An emergency stop button sits on a sloping box at the front edge of a machine deck. This part closes the box's two ends; at two a box we need twenty a year. Zero is the box's lower rear corner, in side view. The folded body forms the floor and rear wall, with a 4 mm outside bend between them. The rear wall side is 163 high, the floor runs 115 forward, and the cover slopes down toward the front at 28 degrees from the top of the rear. Inside, a steel bar 25 high by the rear wall takes the box's mounting screws. Two more bars, 12 wide and 6 thick, run from end to end right under the cover, centred 16 and 108 down the slope from the top of the rear, and take the cover's screws. A fist on the button gives up to 500 N, square to the slope. Body and bars are mild steel, painted after joining. Hands touch the box.

Each end takes half the blow, 250 N, and takes it in its own plane, where thin sheet is stiff. At the mounting bar, a 25 mm line of 2 mm sheet carries it at 250 / 50 = 5 MPa. So 2 mm DC01 is enough, and it welds to the body and bars.

The outline follows the box: 115 deep and 163 high at the rear. The slope drops 115 x tan 28° = 61, which leaves 102 at the front. The lower rear corner is rounded to 4 to follow the body's bend, so the weld there has no step.

It is laser-cut flat, with no folds or holes, and the same blank serves both ends. The blanks are tumbled to take the sharp edges off before welding and paint.

The part in FreeCAD (millimetres):

```python
"""Console side."""

import math
import FreeCAD as App
import Part
from FreeCAD import Vector

DECK_Y0 = -100
SHEET = 2
CONSOLE_X0 = -796
CONSOLE_Y0, CONSOLE_Y1 = -215, DECK_Y0
CONSOLE_Z0, CONSOLE_Z1 = -55, 108
CONSOLE_SLOPE = 28

# The top slopes down from under the cover's rear edge
knee_z = CONSOLE_Z1 - (CONSOLE_Y1 - CONSOLE_Y0) * math.tan(math.radians(CONSOLE_SLOPE))

# Lower rear corner
radius = 2 * SHEET
arc_y, arc_z = CONSOLE_Y1 - radius, CONSOLE_Z0 + radius
reach = radius * math.sqrt(0.5)


def point(y, z):
    return Vector(CONSOLE_X0, y, z)


corner = Part.Arc(
    point(arc_y, CONSOLE_Z0),
    point(arc_y + reach, arc_z - reach),
    point(CONSOLE_Y1, arc_z),
).toShape()
outline = Part.makePolygon([
    point(CONSOLE_Y1, arc_z),
    point(CONSOLE_Y1, CONSOLE_Z1),
    point(CONSOLE_Y0, knee_z),
    point(CONSOLE_Y0, CONSOLE_Z0),
    point(arc_y, CONSOLE_Z0),
])
profile = Part.Face(Part.Wire([corner] + outline.Edges))
side = profile.extrude(Vector(SHEET, 0, 0))

# A piece has its own origin under the middle of its zone
home = Vector(-(CONSOLE_X0 + SHEET / 2), -(CONSOLE_Y0 + CONSOLE_Y1) / 2, -CONSOLE_Z0)
result = side.translated(home)
Part.show(result)
```
